- Lets warm air out of the side of a bench chiller and keeps fingers out: about 70 m³/h, and no opening may admit a 12 mm test finger.
- Live terminals lie behind it, so it may come off only with a tool, yet with the machine standing on the bench.
- Datum: middle of the wall's opening, at bench level, on the wall's outer face.
- Opening: 300 mm wide, top at 296 mm, open below. The grille lies flush in it.
- Above: the wall's inward lip has two 4.5 mm holes, 10 mm behind the outer face, 100 mm either side of the middle.
- Below: two M4 hexagon screws rise into the floor, whose underside is at 20 mm. They stand 12 mm behind the outer face, 100 mm either side. They can be backed off 7 mm and still hold.
- An earth lead connects near the top.
- 2,000 a year, two per machine.

Air must pass, fingers must not, and the grille has to come out without tilting the machine. It is 1.2 mm DC01, punched, folded and powder coated.

- **Holes.** 387 square holes of 9 mm stop the 12 mm finger. They open 387 × 81 mm² = 313 cm², so 70 m³/h leaves at about 0.6 m/s. The webs are 3.8 mm wide.
- **Fit.** The face is 298.4 mm wide and ends at 295.2 mm, which leaves 0.8 mm to the opening at the sides and top.
- **Release.** The top lip has holes for two clinched pins, which enter the wall's lip. The bottom lip has 5 mm slots, open towards the inside. With the screws backed off, the grille sinks until its pins are free, then pulls straight out past the screws. Closed holes would mean removing the screws completely.
- **Lips.** They are 17 mm deep above and below, to reach pins and screws, and 9 mm at the sides. A third hole in the top lip takes the earth stud.

CAD program (build123d, mm):

```python
"""Side grille. Lies flush in the side. When a spanner slackens its two screws, it sinks off its pins, rests on the heads and pulls out."""

from build123d import *

UP = (Align.CENTER, Align.CENTER, Align.MIN)
X, Y, Z = Vector(1, 0, 0), Vector(0, 1, 0), Vector(0, 0, 1)
BOTH = (-1, 1)
WIDTH = 212
FOOT_H = 20
HATCH_W = 300
HATCH_TOP = 296
SEAM = 0.8
VENT, VENT_PITCH = 9, 12.8
SIDE_VENTS = (21, 19, 162)
SHEET = 1.2
LIP = 17
EDGE_LIP = 9
RELIEF = 1.5
HATCH_LIP_Z = (50, 275)
LIP_SCREW_X = 94
HATCH_PIN_Y = 100
LIP_STUD_X = 96
CLEAR = {3: 4, 4: 5}
SIDE_X = WIDTH / 2
SKIRT_Z = FOOT_H - SHEET


def facing(point, way):
    return Plane(point, z_dir=way).location


def flange(at, out, up, length, height, t=SHEET, r=None, relief=RELIEF):
    """Right-angle flange with bend reliefs; `at` is the middle of its outside corner."""
    r = r or t
    plane, reach = Plane(at, x_dir=out, z_dir=out.cross(up)), r + 1.5 * t
    with BuildSketch(plane) as gap:
        Rectangle(reach, t, align=(Align.MAX, Align.MIN))
    extrude(gap.sketch, length / 2 + relief, both=True, mode=Mode.SUBTRACT)
    with BuildSketch(plane) as section:
        Polygon((-reach, 0), (0, 0), (0, height), (-t, height), (-t, t), (-reach, t), align=None)
        fillet(section.vertices().sort_by_distance((0, 0))[0], r + t)
        fillet(section.vertices().sort_by_distance((-t, t))[0], r)
    extrude(section.sketch, length / 2, both=True)


def pierce(points, way, d, t=SHEET):
    """Holes that enter a sheet at the points."""
    with Locations([facing(p, way) for p in points]):
        Cylinder(d / 2, t + 1, align=UP, mode=Mode.SUBTRACT)


def vents(plane, columns, rows, z, pitch=VENT_PITCH):
    """A field of square holes; three are left out at each corner."""
    with Locations([plane.location * Pos((i - (columns - 1) / 2) * pitch, z + (j - (rows - 1) / 2) * pitch)
                    for i in range(columns) for j in range(rows)
                    if (min(i, columns - 1 - i), min(j, rows - 1 - j)) not in ((0, 0), (0, 2), (2, 0))]):
        Box(VENT, VENT, 4 * SHEET, mode=Mode.SUBTRACT)


(low, high), width, top = HATCH_LIP_Z, HATCH_W - 2 * SEAM, HATCH_TOP - SEAM
with BuildPart() as grille:
    with BuildSketch(Plane.YZ):
        with Locations((0, (SKIRT_Z + top) / 2)):
            Rectangle(width, top - SKIRT_Z)
    extrude(amount=-SHEET)
    for j, z in ((-1, SKIRT_Z), (1, top)):
        flange((0, j * width / 2, (low + high) / 2), Y * j, -X, high - low, EDGE_LIP)
        flange((0, 0, z), Z * j, -X, width, LIP)
    with Locations([(-LIP, j * HATCH_PIN_Y, SKIRT_Z) for j in BOTH]):  # open slots
        Box(2 * (LIP + LIP_SCREW_X - SIDE_X) + CLEAR[4], CLEAR[4], 4 * SHEET, mode=Mode.SUBTRACT)
    pierce([(LIP_STUD_X - SIDE_X, j * HATCH_PIN_Y, top) for j in (-1, 0, 1)], -Z, 4)  # pins and earth stud
    vents(Plane.YZ, *SIDE_VENTS)

result = grille.part
```
